A cable bundle about 20 mm thick crosses a robot's shoulder joint and has to be held where it enters the moving link. Please design the bracket it is tied to.

The link offers a flat pad with two M4 threads 14 mm apart. Take the point midway between them as the datum. The bundle runs parallel to the line through the threads, 23 mm to one side of it and 22 mm above the pad. The tie belongs 24 mm along from the datum, toward one end.

The joint turns through 190° and twists the bundle each time, so the tie must not creep. All the arm's wiring weighs only 0.9 kg. It is dry inside the link. Quantity: 500 a year.

The load is small, but the tie point lies off to one side of the screws, so the bracket needs an arm. I cut it from 2 mm mild steel by laser and bend it once; zinc plating protects it.

The foot is 26 mm wide, enough for both screws. A 12 mm strip leads from it to the bend, whose inner radius of 2 mm equals the sheet's thickness. The upright's outer face stands 13 mm from the screw line, so a bundle of 10 mm radius lies against it with its centre at 23 mm.

At the top, a crossbar 8 mm high reaches 32 mm to the tie's side and 13 mm to the other. Its middle is 22 mm above the pad. The bundle lies along this bar and is tied round it, with 8 mm of bar left beyond the tie's middle.

With plain edges, only friction would keep the tie from creeping toward the open end. So the bar has a deburred notch in its top and bottom edges, centred 24 mm from the datum, each 5 mm wide and 1.5 mm deep. They take a tie up to 4.8 mm wide and leave 5 mm of the bar's height between them.

CAD program (CadQuery, mm):

```python
"""Hub bracket."""

import cadquery as cq

CLEAR = {2.5: 2.9, 3: 3.4, 4: 4.5, 5: 5.5, 6: 6.6, 8: 9, 10: 11, 12: 14}
SHEET = 2
BRACKET_SCREWS = [(0, -7), (0, 7)]
BRACKET_FOOT, BRACKET_BAR = 26, 12  # widths
HUB_BRACKET = (11, 26, 32)
TIE_NOTCH, TIE_END = (5, 1.5), 8  # width and depth of the notches that keep the tie from creeping; from their middle to the crossbar's end

BRACKET_TOE, BRACKET_HEAD = 6, 8  # the wide part of a bracket's foot reaches this far from its screws; height of its crossbar


def bracket(reach, height, arm=BRACKET_FOOT / 2):
    """An angle to which the harness is tied; the screws are at x = 0."""
    bar = (
        cq.Workplane("XZ")
        .lineTo(reach - SHEET, 0)
        .tangentArcPoint((reach + SHEET, 2 * SHEET), relative=False)
        .lineTo(reach + SHEET, height)
        .lineTo(reach, height)
        .lineTo(reach, 2 * SHEET)
        .tangentArcPoint((reach - SHEET, SHEET), relative=False)
        .lineTo(0, SHEET)
        .close()
        .extrude(BRACKET_BAR / 2, both=True)
    )
    foot = (
        cq.Workplane("XY")
        .rect(2 * BRACKET_TOE, BRACKET_FOOT)
        .extrude(SHEET)
        .edges("|Z")
        .fillet(2)
    )
    crossbar = (
        cq.Workplane("YZ", origin=(reach, 0, 0))
        .center((BRACKET_FOOT / 2 - arm) / 2, height - BRACKET_HEAD / 2)
        .rect(BRACKET_FOOT / 2 + arm, BRACKET_HEAD)
        .extrude(SHEET)
        .edges("|X")
        .fillet(2)
    )
    screws = (
        cq.Workplane("XY", origin=(0, 0, -1))
        .pushPoints(BRACKET_SCREWS)
        .circle(CLEAR[4] / 2)
        .extrude(SHEET + 2)
    )
    return bar.union(foot).union(crossbar).cut(screws)


def tie_notches(reach, height, arm):
    """The room of the tie in the crossbar's top and bottom edges."""
    (width, depth), at = TIE_NOTCH, TIE_END - arm
    return (
        cq.Workplane("YZ", origin=(reach - 1, 0, 0))
        .pushPoints([(at, height - BRACKET_HEAD), (at, height)])
        .rect(width, 2 * depth)
        .extrude(SHEET + 2)
    )


hub_bracket = bracket(*HUB_BRACKET).cut(tie_notches(*HUB_BRACKET))

result = hub_bracket
```
